The job is a spur wheel that is pressed onto a steel pinion; together they form one gear of a servo's reduction.

The pinion's end has 11 stub teeth of module 0.5, shift +0.4, turned to 5.62 mm over the tips. They are 2.5 mm long from a shoulder, which is the datum, and taper to 5.42 mm over the last 0.3 mm. The pinion's end face must remain the thrust face, against a bush at 2.7 mm.

The wheel is driven by a 12-tooth pinion: module 0.3, 20°, shift +0.4, centre distance 9.0 mm, teeth from −0.35 to 2.45 mm. Reduction is 4:1. A 6.7 mm shaft passes 11.1 mm from the wheel's axis and must not be touched.

It carries 0.28 N m at stall, in both directions, with knocks from the linkage, greased. Quantity is 100,000 a year.

Four to one from 12 teeth means 48, and a 9.0 mm centre distance asks for a shift of −0.4. The wheel is then 14.76 mm over the tips and passes the neighbouring shaft with nearly 0.4 mm to spare.

The tooth force is 280 / 7.2 = 39 N. On a 2.4 mm face the root sees about 180 MPa, more than brass bears repeatedly, so the wheel is quenched and tempered 42CrMo4. It is turned from bar, broached, then hobbed on the broached bore so that the teeth run true to it.

The 2.4 mm thickness leaves the pinion's end 0.1 mm proud.

The bore is 5.0 mm with 11 grooves out to 5.6 mm. The stub teeth press into the grooves by 0.02 mm on the diameter, and the keys between the grooves carry the torque at about 15 MPa. The taper on the stub teeth starts the press, as its 5.42 mm end enters the 5.6 mm grooves freely. The 0.2 mm lead-in at each end of the bore only bevels the keys, out to 5.4 mm.

The part in FreeCAD (millimetres):

```python
"""Third wheel."""

import FreeCAD as App
import Part
from FreeCAD import Vector
from math import acos, cos, pi, radians, sin, tan

STAGE_3 = dict(module=0.3, pinion=12, wheel=48, shift=-0.4, backlash=0.04)
STAGE_4 = dict(module=0.5, pinion=11, wheel=33, shift=-0.2, backlash=0.04)
PINION_SHIFT = 0.4


def pinion_of(stage):
    return dict(module=stage["module"], teeth=stage["pinion"], shift=PINION_SHIFT, backlash=0, pressure_angle=20)


def wheel_of(stage):
    return dict(module=stage["module"], teeth=stage["wheel"], shift=stage["shift"], backlash=stage["backlash"],
                pressure_angle=20)


THRUST = 0.1
LARGE_SEAT_D = 5.6
LARGE_SEAT_L = 2.5
LARGE_CORE_D = 5
KEY_LEAD_IN = 0.2
KEY_PLAY = 0.01
KEY_TIP = 0.8


def polar(r, angle):
    return Vector(r * cos(angle), r * sin(angle), 0)


def tooth_angle(r, module, teeth, shift, backlash, pressure_angle):
    """Half the angle that one involute tooth spans at a radius."""
    alpha, pitch = radians(pressure_angle), module * teeth / 2
    roll = acos(min(pitch * cos(alpha) / r, 1))
    thickness = module * (pi / 2 + 2 * shift * tan(alpha)) - backlash
    return thickness / (2 * pitch) + tan(alpha) - alpha - tan(roll) + roll


def spline(points):
    curve = Part.BSplineCurve()
    curve.interpolate(points)
    return curve.toShape()


def tooth_outline(module, teeth, shift, backlash, pressure_angle):
    """All teeth of a spur gear, the first on +X."""
    alpha, pitch = radians(pressure_angle), module * teeth / 2
    base, root = pitch * cos(alpha), pitch - module * (1.25 - shift)
    top, foot = pitch + module * (1 + shift), max(base, root + 0.3 * module)

    def half(r):
        return tooth_angle(r, module, teeth, shift, backlash, pressure_angle)

    radii, edges = [foot + (top - foot) * (k / 4) ** 1.5 for k in range(5)], []
    for k in range(teeth):
        mid, step = 2 * pi * k / teeth, 2 * pi / teeth
        rising = [polar(r, mid - half(r)) for r in radii]
        falling = [polar(r, mid + half(r)) for r in reversed(radii)]
        gap = [falling[-1], polar(root, mid + step / 2), polar(foot, mid + step - half(foot))]
        edges += [spline(rising), Part.Arc(rising[-1], polar(top, mid), falling[0]).toShape(),
                  spline(falling), Part.Arc(*gap).toShape()]
    return Part.Face(Part.Wire(edges))


def toothed_bore(stage, core_d, seat_d, turn):
    """Corners of a broached bore whose keys enter between a pinion's stub teeth and carry the torque."""
    gear, core, seat, step = pinion_of(stage), core_d / 2, seat_d / 2, 2 * pi / stage["pinion"]
    foot, top = step / 2 - KEY_TIP * stage["module"] / core_d, tooth_angle(seat, **gear) + KEY_PLAY / seat
    groove = ((core, -foot), (seat, -top), (seat, 0), (seat, top), (core, foot))
    return [polar(r, radians(turn) + k * step + angle) for k in range(stage["pinion"]) for r, angle in groove]


LARGE_BORE = toothed_bore(STAGE_4, LARGE_CORE_D, LARGE_SEAT_D, 0)
WHEEL_3_FACE = LARGE_SEAT_L - THRUST
face = WHEEL_3_FACE
core = LARGE_CORE_D / 2

wheel = tooth_outline(**wheel_of(STAGE_3)).extrude(Vector(0, 0, face))

# A bore with a lead-in at each end
wheel = wheel.cut(Part.makeCylinder(core, face))
wheel = wheel.cut(Part.makeCone(core + KEY_LEAD_IN, core, KEY_LEAD_IN))
wheel = wheel.cut(Part.makeCone(core, core + KEY_LEAD_IN, KEY_LEAD_IN, Vector(0, 0, face - KEY_LEAD_IN)))

broach = Part.Face(Part.makePolygon(LARGE_BORE + LARGE_BORE[:1])).extrude(Vector(0, 0, face))

result = wheel.cut(broach)
Part.show(result)
```
